Three equal wheels drive one pinion in a small step-up gearbox that runs flooded with fresh water and without grease. Six wheels a year.

The pinion is of brass and has 12 teeth, module 0.8, 20° pressure angle, profile shift +0.3. The wheels' axes lie 24 mm from the pinion's, 120° apart, and the step-up is four.

Along the wheel's axis, measure back from the front bush's flange. The rear bush's flange is at 16 mm. The pinion's teeth lie from 1.3 to 8.3 mm, and it slides into mesh from behind during assembly. The wheel sits on a 4 mm shaft with a 1.5 mm cross pin at 10.8 mm. Each wheel passes on up to 0.2 N m at about 100 rpm.

A step-up of four from 12 teeth means 48. A profile shift of -0.3 balances the pinion's and keeps the centres at 24 mm. The tip circle is then 39.5 mm, and as neighbouring axes are 41.6 mm apart, the wheels clear each other by 2 mm.

Acetal runs against metal in water without grease and hardly swells. The tooth force is 0.2 / 0.0192 = 10.4 N. The 6 mm wide teeth overlap the pinion's by 5 mm, which gives roughly 10.4 / (5 × 0.8 × 0.4) = 6.5 MPa at the root.

A 12 mm hub brings the length to 15.4 mm and leaves 0.3 mm of play at each flange. The cross pin goes through the hub, clear of the teeth. Both ends of the teeth are chamfered 0.8 mm so that the pinion slides in.

The blank is turned, then hobbed; the slim hub lets the hob run out. Cross-drilling comes last.

The part in CadQuery (millimetres):

```python
"""Gear wheel. Its front face is at z = 0, 0.3 mm behind the front bush's flange; teeth and hub run back to -z."""

from math import acos, cos, pi, radians, sin, tan
import cadquery as cq

SHAFT_D = 4
SHAFT_PIN_D = 1.5
BUSH_FLANGE = 1
END_PLAY = 0.3
MODULE = 0.8
WHEEL_TEETH = 48
SHIFT = 0.3
BACKLASH = 0.1
SPACER_L = 18
TOOTH_CHAMFER = 0.8
WHEEL_W, WHEEL_HUB_D, WHEEL_L = 6, 12, SPACER_L - 2 * (BUSH_FLANGE + END_PLAY)
GEAR_PIN_Z = 10.5


def teeth(count, shift):
    """Involute teeth of 20 degrees, one of them on +x."""
    pitch, pressure = MODULE * count / 2, radians(20)
    base, root, tip = pitch * cos(pressure), pitch + MODULE * (shift - 1.25), pitch + MODULE * (shift + 1)
    half = (MODULE * (pi / 2 + 2 * shift * tan(pressure)) - BACKLASH) / (2 * pitch) + tan(pressure) - pressure
    start = max(base, root)
    flank = [(r, half - tan(acos(base / r)) + acos(base / r)) for r in (start, (start + tip) / 2, tip)]
    point = lambda r, angle: (r * cos(angle), r * sin(angle))
    foot = flank[0][1]
    sketch = cq.Workplane("XY").moveTo(*point(root, -foot))
    for k in range(count):
        middle = 2 * pi * k / count
        rising = [point(r, middle - a) for r, a in flank]
        falling = [point(r, middle + a) for r, a in reversed(flank)]
        if start > root:
            sketch = sketch.lineTo(*rising[0])
        sketch = (
            sketch.threePointArc(rising[1], rising[2])
            .threePointArc(point(tip, middle), falling[0])
            .threePointArc(falling[1], falling[2])
        )
        if start > root:
            sketch = sketch.lineTo(*point(root, middle + foot))
        sketch = sketch.threePointArc(
            point(root, middle + pi / count), point(root, middle + 2 * pi / count - foot)
        )
    return sketch.close()


count = WHEEL_TEETH
shift = -SHIFT
width = WHEEL_W
hub = WHEEL_HUB_D
length = WHEEL_L

tip = MODULE * (count / 2 + shift + 1)
part = teeth(count, shift).extrude(-width)
for z, way in ((0, -1), (-width, 1)):
    part = part.cut(
        cq.Workplane("XZ")
        .polyline([(tip - TOOTH_CHAMFER, z), (tip + 1, z), (tip + 1, z + way * (TOOTH_CHAMFER + 1))])
        .close()
        .revolve(360, (0, 0, 0), (0, 1, 0))
    )
part = part.union(cq.Workplane("XY").circle(hub / 2).extrude(-length))
part = part.cut(cq.Workplane("XY").circle(SHAFT_D / 2).extrude(-length))
part = part.cut(
    cq.Workplane("YZ", origin=(0, 0, -GEAR_PIN_Z)).circle(SHAFT_PIN_D / 2).extrude(20, both=True)
)

result = part
```
